- Closes two upright slots in the steel front panel of a pallet shuttle. A laser range sensor and a radio work through them, but people shouldn't see inside.
- Datum: the panel's middle line and lower edge.
- The slots are 11 wide, centred at -131 and -110, and run from 8 to 142 high.
- It sits flat on the panel's back. The panel ends at -142 and is 150 high.
- Hexagon standoffs, 7 across flats, stand on the back at -96, at heights 9 and 142.
- Dust outside; no load.
- One per shuttle, 300 yearly.

The pane has to look black and still pass the laser and radio, which rules out metal. I use acrylic of a grade that is dark to the eye but clear to the laser, 2 mm thick, since nothing loads it.

One pane covers both slots, so there is a single piece to glue and no edge between them. It is 40 x 146 mm, a flat laser-cut blank.

The neighbours set the width. It runs from -141, just inside the panel's edge, to -101, about 1 mm short of the standoffs' corners. That leaves a glue border of 4.5 mm on the left, 3.5 on the right and 6 above and below.

The part in build123d (millimetres):

```python
"""Slot window. x = 0 is the panel's middle line; y = 0 lies 24 below its lower edge."""

from build123d import *

SKIN = 2
SLOTS_X = (-131, -110)
SLOT_Z0 = 32
SLOT_Z1 = 166


def area(u0, u1, v0, v1, r=0, mode=Mode.ADD):
    """A rectangle between two pairs of lines, with round corners."""
    with Locations(((u0 + u1) / 2, (v0 + v1) / 2)):
        if r:
            RectangleRounded(abs(u1 - u0), abs(v1 - v0), r, mode=mode)
        else:
            Rectangle(abs(u1 - u0), abs(v1 - v0), mode=mode)


with BuildPart() as pane:
    with BuildSketch():
        area(SLOTS_X[0] - 10, SLOTS_X[1] + 9, SLOT_Z0 - 6, SLOT_Z1 + 6, 2)
    extrude(amount=SKIN)

result = pane.part
```
